- The operator turns this to move a slide by 1 mm a turn, and must manage moves of 0.1 mm.
- Datum: the face towards the slide, where a 10 mm washer sits.
- Spindle: 4.95 mm across up to 20 mm from the datum, with a 6 mm long flat centred at 16.5 mm, 2 mm from the axis. An M4 thread follows, ending at 30 mm.
- An M4 x 8 set screw drives on the flat. A 9 x 0.8 mm washer and a lock nut, 7 mm across flats and 5 mm high, back the part from outside; a socket spanner must reach the nut.
- A snap-in cap hides the nut: 21 mm across, 9 mm high, with beads 22 mm across just above its lower edge.
- The axis is 20 mm above a machine face, so fingers need a part under 32 mm across.
- Torque: 0.06 N m in use, 1 N m at worst. 3,000 a year.

At 27.5 mm across, normal use takes 0.06/0.01375 = 4.4 N at the rim, and 6 mm stays free below for fingers.

The grip has 78 ribs, 0.4 mm deep. They come with the bar: the part is sawn from ribbed 6063-T6 extrusion and turned, so no knurling is needed. Turning also removes the ribs over the first 13.5 mm, leaving a smooth 26 mm skirt for the dial. Its 20 ticks, alternately 4.5 and 3 mm long, stand for 0.05 mm each.

The M4 cross hole sits at 16.5 mm, in the grip and in line with a long tick. The set screw ends well below the surface.

From the outer end, a 21.3 mm recess 9 mm deep takes the cap flush. A groove at its floor, 23 mm across and 1.2 mm wide, catches the beads. Below it a 16 mm pocket gives the nut a seat 22 mm from the datum and leaves room for the socket. The whole part is 32 mm long and is black anodised.

CAD program (FreeCAD, mm):

```python
"""Knob. Along z from the dial's face; the set screw lies on +x, in line with the zero tick."""

import math

import FreeCAD as App
import Part
from FreeCAD import Vector

M4 = 4
JOURNAL_D = 5
KNOB_D, KNOB_L, KNOB_EDGE = 27.5, 32, 1.5
SKIRT_D, SKIRT_L = 26, 13.5
RIBS, RIB_DEPTH, RIB_LAND = 78, 0.4, 0.3
DIAL_TICKS, DIAL_LONG, DIAL_SHORT, DIAL_R, DIAL_DEPTH = 20, 4.5, 3, 0.5, 0.15
GRUB_Z, GRUB_MOUTH_D = 16.5, 5
GRUB_MOUTH_H = 3
POCKET_D, POCKET_Z = 16, 22  # room for the lock nut and its socket spanner
RECESS_D = 21.3
RECESS_EDGE = 0.5
CAP_H = 9
GROOVE_D = 23
GROOVE_W = 1.2


def polar(radius, degrees):
    angle = math.radians(degrees)
    return Vector(radius * math.cos(angle), radius * math.sin(angle), 0)


def rib_outline(d, ribs, depth):
    """Section of a grip: flat crests between V grooves."""
    rib = [(d / 2 - depth, -0.5), (d / 2, -RIB_LAND / 2), (d / 2, RIB_LAND / 2)]
    return [polar(r, (i + share) * 360 / ribs) for i in range(ribs) for r, share in rib]


r, skirt, step = KNOB_D / 2, SKIRT_D / 2, (KNOB_D - SKIRT_D) / 2
recess, floor = RECESS_D / 2, KNOB_L - CAP_H

outline = rib_outline(KNOB_D, RIBS, RIB_DEPTH)
grip = Part.Face(Part.makePolygon(outline + outline[:1])).extrude(Vector(0, 0, KNOB_L))

profile = [Vector(x, 0, z) for x, z in (
    (JOURNAL_D / 2, 0), (skirt, 0), (skirt, SKIRT_L), (r + step, SKIRT_L + 2 * step),
    (r + step, KNOB_L - KNOB_EDGE - step), (r - KNOB_EDGE, KNOB_L),
    (recess + RECESS_EDGE, KNOB_L), (recess, KNOB_L - RECESS_EDGE), (recess, floor + GROOVE_W),
    (GROOVE_D / 2, floor + GROOVE_W), (GROOVE_D / 2, floor), (POCKET_D / 2, floor),
    (POCKET_D / 2, POCKET_Z), (JOURNAL_D / 2, POCKET_Z))]
turned = Part.Face(Part.makePolygon(profile + profile[:1])).revolve(Vector(0, 0, 0), Vector(0, 0, 1), 360)
knob = grip.common(turned)

ticks = []
for start, length in ((0, DIAL_LONG), (360 / DIAL_TICKS, DIAL_SHORT)):
    for i in range(DIAL_TICKS // 2):
        centre = polar(skirt + DIAL_R - DIAL_DEPTH, start + i * 720 / DIAL_TICKS)
        ticks.append(Part.makeCylinder(DIAL_R, length, centre))
knob = knob.cut(ticks)

grub = Part.makeCylinder(M4 / 2, r, Vector(0, 0, GRUB_Z), Vector(1, 0, 0))
mouth = Part.makeCylinder(GRUB_MOUTH_D / 2, 2 * GRUB_MOUTH_H, Vector(r - GRUB_MOUTH_H, 0, GRUB_Z), Vector(1, 0, 0))
knob = knob.cut(grub.fuse(mouth))

result = knob.removeSplitter()
Part.show(result)
```
